We need 48 hollow shafts a year, each of which carries and tilts one fan of an aircraft. Positions are from the craft's centre line. A drive flange with a 36 mm hexagon lies from 180 to 194 mm. Two 40 × 62 × 12 bearings start at 198 and 410 mm, the inner one held by a circlip on its inboard side, and a 40 mm lip seal sits from 424 to 431 mm. The fan's socket has a 40 mm bore from 540 to 585 mm, and takes three M6 screws on the aft side at 549, 563 and 577 mm.

A cable liner of 31.75 mm enters the inboard end as far as 210 mm, and a 25.4 mm cable bundle runs right through. The fan's axis is at 700 mm, with a peak thrust of 1,320 N across the shaft. The drive's peak torque is 372 N·m. It tilts through 110°.

Thrust acts 284 mm beyond the outer bearing's middle, so the shaft sees 375 N·m there. The cables fix a 28 mm bore, and the bearings fix 40 mm outside.

Between the bearings I waist it to 36 mm to save weight. Just inboard of the outer shoulder this section carries 354 N·m / 2,900 mm³ = 122 MPa. High-strength aluminium, with a fatigue limit near 160 MPa, would leave little margin, so it is 42CrMo4, turned from bar.

Shoulders of 44 mm locate both bearings, and a groove takes the circlip. The hexagon is milled to 35.92 mm. Its 0.08 mm of play lets the bearings alone set the axis, provided all six flats lie within ±0.02 mm, so they are cut in one set-up. The liner's 32 mm counterbore leaves 2 mm of wall under the flats. Peak torque gives about 108 MPa of shear there. The three M6 threads are tapped straight into the 6 mm wall.

The model, in CadQuery:

```python
"""Tilt tube. A hexagon takes the reducer's torque; x points aft."""

from math import cos, radians
import cadquery as cq

REDUCER_SEAT = 155
RED_OUT = 25
TUBE_D, TUBE_BORE, TUBE_HEX, TUBE_START, TUBE_END, TUBE_WAIST = 40, 28, 36, 182, 585, (216, 404, 36)
HEX_PLAY = 0.08
TILT_BEARING, INNER_BEARING, OUTER_BEARING, SEAL_AT = (40, 62, 12), 198, 410, 424
DRIVE_FLANGE_THICK = 14
LINER_GRIP = 28
LINER_SEAT = 32
SOCKET_GRIP = 45
SOCKET_SCREWS = (9, 23, 37)

OUTPUT_FACE = REDUCER_SEAT + RED_OUT


def waist(first, last, d, shoulder):
    return [(shoulder, first), (d / 2, first), (d / 2, last), (shoulder, last)]


TUBE_SEAT, TUBE_SLIP, HEX_END = TUBE_D / 2 + 0.005, TUBE_D / 2 - 0.045, OUTPUT_FACE + DRIVE_FLANGE_THICK + 0.5
CLIP_GROOVE = (18.75, INNER_BEARING - 1.85)  # DIN 471 40 x 1.75
TUBE_OUTLINE = [(LINER_SEAT / 2, TUBE_START), (TUBE_SEAT - 0.8, TUBE_START), (TUBE_SEAT, TUBE_START + 0.8), (TUBE_SEAT, CLIP_GROOVE[1]), CLIP_GROOVE, (CLIP_GROOVE[0], INNER_BEARING),
                (TUBE_SEAT, INNER_BEARING), (TUBE_SEAT, INNER_BEARING + TILT_BEARING[2]), (22, INNER_BEARING + TILT_BEARING[2]), *waist(*TUBE_WAIST, 22), (22, OUTER_BEARING),
                (TUBE_SEAT, OUTER_BEARING), (TUBE_SEAT, SEAL_AT + 9), (TUBE_SLIP, SEAL_AT + 10), (TUBE_SLIP, TUBE_END - 1.5), (TUBE_SLIP - 0.8, TUBE_END), (TUBE_BORE / 2, TUBE_END),
                (TUBE_BORE / 2, TUBE_START + LINER_GRIP), (LINER_SEAT / 2, TUBE_START + LINER_GRIP)]
TUBE_SCREWS = [TUBE_END - SOCKET_GRIP + at for at in SOCKET_SCREWS]
HEX_FLAT = (TUBE_HEX - HEX_PLAY) / 2

around_hexagon = (
    cq.Workplane("XY", origin=(0, 0, TUBE_START))
    .circle(TUBE_D)
    .polygon(6, 2 * HEX_FLAT / cos(radians(30)))
    .extrude(HEX_END - TUBE_START)
)
screw_holes = (
    cq.Workplane("YZ", origin=(10, 0, 0))
    .pushPoints([(0, z) for z in TUBE_SCREWS])
    .circle(6 / 2)
    .extrude(15)
)

tube = (
    cq.Workplane("XZ")
    .polyline(TUBE_OUTLINE)
    .close()
    .revolve(360, (0, 0, 0), (0, 1, 0))
    .cut(around_hexagon)
    .cut(screw_holes)
)

result = tube
```
